- Covers the deck opening of an outdoor carrier and carries its payload turntable.
- Datum: the turning axis; x sideways, y rearward, in mm. Both sides alike.
- Deck opening: out to x 160, from y −140 to 140, with its front corners cut off from 115/−140 to 160/−90 and a narrower tail (x 75 to 50) back to y 200.
- Deck screws, M6, at x/y 0/−160, 131/−165, 184/−89, 184/23, 180/142 and 53/245.
- Between deck and plate: a foam gasket, squeezed to 1.6 by steel washers, 12 across, at the deck screws. The plate rests on these washers.
- Below: a bearing seat, 190 across, with a 142 spigot, 5 high, and six M6 threads on a 177 circle, the first at 30 degrees; four pillars with 10 spigots, 2 high, and M6 threads, at 90/−90 and 112/58.
- Above: a turning disc, 304 across, its underside 14 over the face this piece rests on.
- On the deck: a crease at y −188, strips from x 257, and ribs at x 124.5 to 129.5 from y 172.
- Load: 2,200 N down on a bump, or 200 N m of tilt in a brake stop.
- Rain. 20 a year.

One flat plate can close the opening and hold both the bearing seat and the gear drive's pillars. I take 6 mm aluminium 6061-T6, laser cut and painted. The 142 mm bore and the 10 mm pillar holes are finished in one set-up on the mill, because they fix the gears' centre distance.

The edge stops at y −180, before the crease, and at y 166, before the ribs. A tongue runs between the ribs to y 261 and covers the opening's tail.

Seat and pillar screws are countersunk, so nothing of theirs stands up under the disc, which passes 8 mm above.

The plate rests on the washers, so it spans about 89 mm from the seat to the side screws at x 184. A single row of screws on foam doesn't clamp its edge, so I count the full lever. Half the bump load on each side gives 1,100 × 89 = 98 N m on a 190 mm width, or 86 MPa. The brake stop's tilt alone adds less than that, and 6061-T6 yields at about 240 MPa, so 6 mm is strong enough.

The model, in FreeCAD:

```python
"""Surround."""

import math
import FreeCAD as App
import Part
from FreeCAD import Vector


def sin(degrees):
    return math.sin(math.radians(degrees))


def cos(degrees):
    return math.cos(math.radians(degrees))


def around(circle, count, start=0):
    """Points of a bolt circle."""
    return [(circle / 2 * cos(start + 360 * k / count), circle / 2 * sin(start + 360 * k / count)) for k in range(count)]


def both(*half):
    """Points on the +x side, then their mirror images in reverse order."""
    return [*half, *[(-p[0], *p[1:]) for p in reversed(half) if p[0]]]


CLEAR = {3: 3.4, 4: 4.5, 5: 5.5, 6: 6.6, 8: 9, 10: 11, 12: 13}  # ISO 273 clearance holes
SINK_D = 13.5
SURROUND = both((60, -171), (69, -180), (142, -180), (200, -97), (200, 143), (186, 166), (97, 166), (65, 261))
SURROUND_SCREWS = both((0, -160), (131, -165), (184, -89), (184, 23), (180, 142), (53, 245))
SURROUND_T = 6
SEAT_SCREWS = around(177, 6, 30)
SEAT_SPIGOT = 142
PILLARS = both((90, -90), (112, 58))
PILLAR_SPIGOT = 10


def outline(points, thickness, radius):
    """A polygonal plate with rounded corners."""
    wire = Part.makePolygon([Vector(x, y, 0) for x, y in points + points[:1]])
    plate = Part.Face(wire).extrude(Vector(0, 0, thickness))
    corners = [e for e in plate.Edges if e.BoundBox.ZLength > thickness / 2]
    return plate.makeFillet(radius, corners)


def circles(points, d):
    """Cylinders that cut through the plate."""
    return [Part.makeCylinder(d / 2, SURROUND_T + 2, Vector(x, y, -1)) for x, y in points]


surround = outline(SURROUND, SURROUND_T, 4)
surround = surround.cut(
    circles([(0, 0)], SEAT_SPIGOT)
    + circles(SURROUND_SCREWS + SEAT_SCREWS, CLEAR[6])
    + circles(PILLARS, PILLAR_SPIGOT)
)

# 90 degree countersinks: as deep as the radius shrinks
sink_depth = (SINK_D - CLEAR[6]) / 2
surround = surround.cut([
    Part.makeCone(SINK_D / 2, CLEAR[6] / 2, sink_depth, Vector(x, y, SURROUND_T), Vector(0, 0, -1))
    for x, y in SEAT_SCREWS + PILLARS
])

result = surround.removeSplitter()
Part.show(result)
```
